Tape reels must not run on when the feed stops. This piece rubs on the end of the turning reel hub and makes a steady drag of about 0.07 N m.

- The hub's end face is 40 mm in diameter. A bearing 28 mm across lies flush in it, and its outer ring turns with the hub.
- The piece sits on a fixed 22 mm stud and must not turn. The stud has a flat 9.5 mm from its axis, over the last 10 mm before the hub.
- A coil spring, 28 mm outside and 24 mm inside, pushes it against the hub with 17 N. The spring's end lies 5 mm from the hub face.
- It runs dry, with no grease near the tape.
- Yearly need: 24.

Running dry against a turning metal face calls for a plastic that slides without grease, so the washer is acetal.

It is 40 mm across, like the hub's face, and 5 mm thick, which fills the space between spring and hub. The bore is 22.4 mm with a flat 9.7 mm from the axis. That leaves 0.2 mm to the stud all round: the washer slides freely as it wears but cannot turn.

The rubbing ring has a mean friction radius of about 16 mm. With a friction coefficient near 0.25, the drag is 17 × 0.25 × 0.016 = 0.07 N m. The coefficient should be confirmed by test.

The shape is flat and the same right through, so it is laser-cut from sheet, D-shaped bore included.

The part in CadQuery (millimetres):

```python
"""Drag washer."""

import math

import cadquery as cq

REEL_SPIGOT = 40
DRAG_WASHER, DRAG_FLAT = (REEL_SPIGOT, 22.4, 5), (9.5, 10)  # the stud's flat: from the axis, and its length

outside, inside, thickness = DRAG_WASHER
flat = DRAG_FLAT[0] + 0.2
half_chord = math.sqrt((inside / 2) ** 2 - flat**2)

washer = (
    cq.Workplane("XY")
    .circle(outside / 2)
    .moveTo(flat, -half_chord)
    .lineTo(flat, half_chord)
    .threePointArc((-inside / 2, 0), (flat, -half_chord))
    .close()
    .extrude(thickness)
)

result = washer
```
